An upright ear fin decorates the left side of a toy robot's helmet and must not hurt a child who falls on it. It stands in a notch in a level wall 1.5 mm thick, 8.2 mm long fore and aft and 2.6 mm across. The helmet splits into front and rear halves through the middle of this notch, so the fin can be laid in before they close. From the notch's centre, the dome lies 1.6 mm inboard at the wall and 5.2 mm inboard 15 mm higher up. For 6 mm below the wall there is free room to 1.5 mm outboard, 6 mm fore and aft, and well inboard. A toy test pulls the fin upward with 90 N. We need 100,000 a year.

A tall, thin fin in hard plastic would be a point to fall on, so this one is moulded in TPE and bends. It rises 29 mm above the wall and narrows from 10.8 to 6.2 mm fore and aft. Its inner face leans in as the dome falls away, and its outer edge is bevelled at the top.

The helmet itself holds it, without glue. An 8 × 2.4 mm root passes through the notch with 0.1 mm of play on each side. Below it a foot 10.6 mm long and 4.4 mm across catches under the wall in front, behind and inboard.

The root is the weakest section: 90 N over 19.2 mm² is 4.7 MPa. A TPE that tears at 7 MPa would hold about 134 N there. The soft foot may squeeze out through the notch sooner, as it catches by only 1.2 mm in front and behind and 1.9 mm inboard. A pull test must confirm that both root and foot hold 90 N. The mould parts through the fin's thickness, with 0.8° of draft each way.

CAD program (CadQuery, mm):

```python
"""Left fin, drawn in its place on the robot: +x is outboard, -y is forward and z is up.

The notch's centre is at x = 30.2, y = 0, and the top of the wall at z = 190.8.
"""

import math
import cadquery as cq

DRAFT = 0.8  # degrees, each way from the parting
FAR = 60  # a length that reaches well past the fin
PLAY = 0.1
FIN = ((-6.6, 191), (-8.8, 220), (-2.6, 220), (4.2, 191))  # y, z
FIN_SECTION = ((29, 198), (27.2, 206), (27.2, 219.9), (28.2, 219.8), (31.4, 216.6), (32.2, 190.9))  # x, z
FIN_ROOT_W, FIN_ROOT_X, FIN_PARTING = 8, (29, 31.4), 30
FIN_FOOT_W, FIN_FOOT_X, FIN_FOOT_Z = 10.6, 27, (184, 189)  # a block under the notch, more than twice its area


def slope(degrees):
    return math.tan(math.radians(degrees))


def flipped(points):
    return [(-y, z) for y, z in points]


def grown(outline, by):
    """The outline with each side moved outward."""
    points = [cq.Vector(*p) for p in outline]
    sense = math.copysign(1, sum(a.cross(b).z for a, b in zip(points, points[1:] + points[:1])))
    out = []
    for k, p in enumerate(points):
        a, b = (p - points[k - 1]).normalized(), (points[(k + 1) % len(points)] - p).normalized()
        moved = p + cq.Vector(a.y + b.y, -a.x - b.x) * (sense * by / (1 + a.dot(b)))
        out.append((moved.x, moved.y))
    return out


def slab(outline, start, length, draft):
    """A prism along X on an outline in YZ, that leans in by draft from start."""
    return (
        cq.Workplane("YZ", origin=(start, 0, 0))
        .polyline(outline)
        .close()
        .workplane(offset=length)
        .polyline(grown(outline, -abs(length) * slope(draft)))
        .close()
        .loft(ruled=True)
    )


(low, high), (inner, outer), base = FIN_FOOT_Z, FIN_ROOT_X, FIN[0][1]
root = (FIN_ROOT_W / 2, base), (FIN_ROOT_W / 2, high), (FIN_FOOT_W / 2, high), (FIN_FOOT_W / 2, low)
outline = [*FIN, *root, *flipped(root[::-1])]
section = [*FIN_SECTION, (outer, FIN_SECTION[-1][1]), (outer, low - 1), (FIN_FOOT_X, low - 1), (FIN_FOOT_X, high - PLAY), (inner, high - PLAY)]

fin = slab(outline, FIN_PARTING, -4, DRAFT).union(slab(outline, FIN_PARTING, 4, DRAFT))
fin = fin.intersect(cq.Workplane("XZ").polyline(section).close().extrude(FAR, both=True))

result = fin
```
